Two rods line up the thin layers of a fuel cell stack while it is built, and they stay in it afterwards. Measure from the outer face of the first end plate. That plate is 12 mm thick with a 4.1 mm hole; all layers have 4.2 mm holes. Closed, the stack ends at 234.5 mm, and a housing wall follows at 254.7 mm. Before it is pressed shut, the loose pile reaches 279 mm. The press has pointed tubes, 4 mm outside, 3 mm inside and 45 mm long, that can stand on the rods during stacking. Many layers are bare metal, with up to 80 V from end to end, and they touch the rod. Up to 70 °C, moist. 120 a year.

The rod touches layers at different voltages, so metal is out: it would short the stack. Phenolic laminate insulates, is stiff for a plastic, and keeps its shape at 70 °C.

It is 4 mm across, which gives 0.1 mm all round in the layers' holes and a close fit in the first end plate for bonding.

No single length suits both states. A rod for the 279 mm pile would go through the housing wall at 254.7 mm. I make it 252 mm, which leaves 2.7 mm to the wall, and let the press tube do the rest. The last 7 mm are a spigot of 2.95 mm for the tube's 3 mm bore. With the tube standing at about 245 mm, the guide reaches 290 mm, above the loose pile.

A short cone keeps layers from catching as they slide from the tube onto the rod, and a chamfered tip leads the tube onto the spigot. Stock rod is sawn to length, and only the spigot is turned.

CAD program (CadQuery, mm):

```python
"""Guide rod. The loose pile stands 44 higher than the closed one, and higher than a rod that fits in the housing. The spigot takes a stacking tube that lengthens it."""

import cadquery as cq

GUIDE_D = 4
GUIDE_L = 252
GUIDE_TIP = 0.6
GUIDE_SPIGOT_D, GUIDE_SPIGOT_L = 2.95, 7  # for tube 4 x 0.5

rod = (
    cq.Workplane("XZ")
    .polyline([
        (0, 0),
        (GUIDE_D / 2, 0),
        (GUIDE_D / 2, GUIDE_L - GUIDE_SPIGOT_L),
        (GUIDE_SPIGOT_D / 2, GUIDE_L - GUIDE_SPIGOT_L + GUIDE_TIP),
        (GUIDE_SPIGOT_D / 2, GUIDE_L),
        (0, GUIDE_L),
    ])
    .close()
    .revolve(360, (0, 0), (0, 1))
    .faces(">Z")
    .edges()
    .chamfer(GUIDE_TIP)
)

result = rod
```
